- Bearing opposite the servo shaft in a small robot's ankles and arms; four per robot, 160 a year.
- Datum: pin axis at the limb's front face; x towards the limb's round end, z into the limb, mm.
- Steel pin Ø4 reaches 3.8 in. It is fixed in a blind cheek, so the block has to be hung on it before the limb slides over both.
- Limb: slot 8.6 wide from the front face, its middle 0.1 off the pin axis, away from the screw's head; round at x −4.3, open at its end. The limb is 16 wide and ends in a half circle at x 15.
- Behind the slot: the servo's pocket at z 5.6 as far as x 6.45; beyond that its lead, which needs everything above z 7.85.
- One 2 mm screw, 8 long, from the side at x 9.5, z 4.6, head seat at y 5.9; in the right arm from the other side, head seat at y −5.9.
- Load 8 N across the pin, about 1.3 N the other way; swings ±35° at ankles, 110° in all at arms.

Because the load reverses, the bore has to be closed all round; an open saddle would let go of the pin. Making the bearing a loose piece allows that although the cheek is blind.

The room sets two thicknesses. Under the servo the block is 5 mm thick, 0.6 mm short of the pocket. From x 6.9 on, past the servo's end, it grows to 7.85 mm and stops just where the lead begins. That thicker tail gives the screw its grip: about 6 mm of the screw, tip included, in a 1.6 mm pilot, drawing the block against one wall of the slot so that it can't rattle.

Solid ABS, printed on its front face, is enough. The pin bears on about 3 mm of length, so 8 N makes 8 / (4 x 3) = 0.7 MPa. The bore is drilled to 4.2 mm, as a printed hole wouldn't be round enough, and has a 0.4 mm lead-in for the pin. The tail's end follows the limb's half circle.

CAD program (FreeCAD, mm):

```python
"""Pivot block. The closed bearing of an ankle's or an arm's pin. It is hung on the pin, the link slides over it, and a screw locks it."""

import math

import FreeCAD as App
import Part
from FreeCAD import Vector

PILOT = 1.6
LEAD_IN = 0.4
SERVO_LEAD_Z = -11.5
PLUG_SLOT = 8.4  # the block's width; its slot in the limb also passes a servo plug
LEAD_WINDOW = 4.5  # across the lead where it leaves the case
PIN_SEAT = 4.2
LINK_W, LINK_D, LINK_END = 16, 21.6, 15  # legs and paddles: width, depth, and round end beyond the axis
BLOCK_T, BLOCK_TAIL_X = 5, 6.9  # its thickness under the servo, and where its thick tail begins
BLOCK_TAIL_T = LINK_D + SERVO_LEAD_Z - LEAD_WINDOW / 2
BLOCK_SCREW = Vector(9.5, 5.9, 4.6)  # under its screw's head
Y = Vector(0, 1, 0)

r = LINK_W / 2
w = PLUG_SLOT / 2
x = LINK_END - r + math.sqrt(r**2 - w**2)  # where the sides meet the link's round end

profile = Part.Wire([
    Part.Arc(Vector(0, w, 0), Vector(-w, 0, 0), Vector(0, -w, 0)).toShape(),
    Part.LineSegment(Vector(0, -w, 0), Vector(x, -w, 0)).toShape(),
    Part.Arc(Vector(x, -w, 0), Vector(LINK_END, 0, 0), Vector(x, w, 0)).toShape(),
    Part.LineSegment(Vector(x, w, 0), Vector(0, w, 0)).toShape(),
])
pivot = Part.Face(profile).extrude(Vector(0, 0, BLOCK_TAIL_T))
pivot = pivot.cut(Part.makeBox(r + BLOCK_TAIL_X, LINK_W, BLOCK_TAIL_T - BLOCK_T, Vector(-r, -r, BLOCK_T)))
pivot = pivot.cut(Part.makeCylinder(PIN_SEAT / 2, BLOCK_T))
pivot = pivot.cut(Part.makeCone(PIN_SEAT / 2 + LEAD_IN, PIN_SEAT / 2, LEAD_IN))
pivot = pivot.cut(Part.makeCylinder(PILOT / 2, LINK_W, BLOCK_SCREW, -Y))

result = pivot.removeSplitter()
Part.show(result)
```
